A gear hob sits on an arbor that the spindle holds at one end. A removable support steadies the other end, and needs a plain bearing.

- Journal: a hardened, ground sleeve of 89.92 mm, turning either way at up to 500 r/min.
- Support: cast iron, with a 100 mm bore, 100 mm long. Grease arrives from above through a 5 mm passage at mid-length.
- Running play: about 0.08 mm once fitted.
- Load: the cut's peak force of 17 kN acts as near as 125 mm to the bearing's middle. The spindle's front bearings are 511 mm from that middle, so 17 x 386/511 = 13 kN comes here, at no more than 167 r/min.
- Hob change: the support is drawn off along the axis, over an arbor nut 86.6 mm across its corners.
- Cutting oil and fine chips surround it.
- Quantity: 12 a year.

The load is moderate for a greased bronze bearing: 13,000 N / (90 x 92 mm) = 1.6 N/mm², at 0.8 m/s when the torque peaks. CuSn12 suits that against a hardened journal, and the bush is turned from cast tube.

It is pressed in with 0.07 mm of interference, so the outside is 100.07 mm. The wall is only 5 mm, and most of that squeeze reappears at the bore. I therefore bore it to 90.06 mm and expect about 0.06 mm of closure, which leaves the 0.08 mm of play. Bored to 90.00 mm, it would end with about 0.02 mm.

The bore also clears the arbor nut's corners by 1.7 mm a side, so the support comes off with the nut in place.

A groove 8 mm wide and 1.5 mm deep runs right round at mid-length. A 5 mm hole feeds it from the support's passage, and it carries grease round the journal in either direction of rotation.

The model, in OpenSCAD:

```openscad
// Outboard bush.

$fn = 192;

PASSAGE_D = 5;
SUPPORT_Y = [175, 275];
SUPPORT_PORT_Z = 70;
SUPPORT_PORT_DEPTH = 32;
OUTBOARD_D = 90;
SUPPORT_BORE = 100;

function mid(span) = (span[0] + span[1]) / 2;
function long(span) = abs(span[1] - span[0]);

// A sleeve along z from 0, chamfered outside at both ends.
module sleeve(d, length, hole, lead = 1) {
    rotate_extrude()
        polygon([
            [hole / 2, 0],
            [d / 2 - lead, 0],
            [d / 2, lead],
            [d / 2, length - lead],
            [d / 2 - lead, length],
            [hole / 2, length]
        ]);
}

// Bored over size by what the press fit closes it.
module outboard_bush_blank() {
    difference() {
        sleeve(SUPPORT_BORE + 0.07, long(SUPPORT_Y), hole = OUTBOARD_D + 0.06);
        // Grease groove
        translate([0, 0, long(SUPPORT_Y) / 2])
            cylinder(d = OUTBOARD_D + 3, h = 8, center = true);
    }
}

difference() {
    outboard_bush_blank();
    // Grease passage, through the wall into the groove; it is on the -y side, which is fitted upward
    translate([0, -SUPPORT_PORT_Z, mid(SUPPORT_Y) - SUPPORT_Y[0]])
        rotate([-90, 0, 0])
            cylinder(d = PASSAGE_D, h = SUPPORT_PORT_DEPTH);
}
```
